- Spreads the clamping force of four screws over a drone propeller's carbon hub.
- Datum: the hub's outer face, on the shaft axis.
- Hub: 44 mm across, with a 10 mm bore and four M3 clearance holes on a 23 mm circle.
- The screws are M3 with 90 degree countersunk heads, 6.7 mm across; nothing may stand proud.
- On half of the motors a 9.9 mm shaft end projects 2.5 mm from the hub.
- Load: 95 N of thrust, which pulls on the screws of upright motors, and 3.5 N m of torque. It turns at up to 3,600 rpm.
- Rain and dust.
- Needed: 800 a year.

Screw heads alone would press into the carbon at four small spots. A 40 mm disc spreads the force over most of the 44 mm hub and stays 2 mm inside its edge.

The thickness follows from the heads. A countersink for a 6.7 mm head is 1.7 mm deep, so 3 mm leaves 1.3 mm of metal under it. It also covers the 2.5 mm of projecting shaft. The load in flight is small: torque puts 3.5 / (4 x 0.0115) = 76 N on each screw, and thrust 24 N. Tightening counts for more: at 1 N m a screw pulls with about 1 / (0.2 x 0.003) = 1,700 N, and its head presses on some 15 mm2 of countersink, seen from above, with 110 MPa. 6061-T6 yields at about 275 MPa, so it is ample and light.

The 10 mm bore passes the shaft end. Four more 3.4 mm holes lie on a 31 mm circle, between the screws. The outer top edge has a 0.8 mm chamfer. As a round part that spins, it is turned from bar, then drilled and countersunk. Wet carbon corrodes bare aluminium, so the washer is anodised all over at the end.

The part in CadQuery (millimetres):

```python
"""Hub washer."""

import math
import cadquery as cq

CLEAR = {3: 3.4}  # ISO 273 medium
SINK = 2.24  # ISO 10642 head, in diameters
PILOT_D = 10
HUB_SCREW_R = 11.5
WASHER_D, WASHER_T, WASHER_EDGE, WASHER_HOLE_R = 40, 3, 0.8, 15.5


def ring_of(r, count, start=0):
    return [(r * math.cos(a), r * math.sin(a)) for a in (math.radians(start + 360 * k / count) for k in range(count))]


def bush(d, bore, length, edge=0):
    ring = cq.Workplane("XY").circle(d / 2).extrude(length)
    if edge:
        ring = ring.faces(">Z").edges().chamfer(edge)
    return ring.faces(">Z").workplane(origin=(0, 0, length)).hole(bore)


HUB_SCREWS = ring_of(HUB_SCREW_R, 4, 45)

washer = (
    bush(WASHER_D, PILOT_D, WASHER_T, WASHER_EDGE)
    .faces(">Z")
    .workplane(origin=(0, 0, WASHER_T))
    .pushPoints(HUB_SCREWS)
    .cskHole(CLEAR[3], 3 * SINK, 90)
    .faces(">Z")
    .workplane(origin=(0, 0, WASHER_T))
    .polarArray(WASHER_HOLE_R, 0, 360, 4)
    .hole(CLEAR[3])
)

result = washer
```
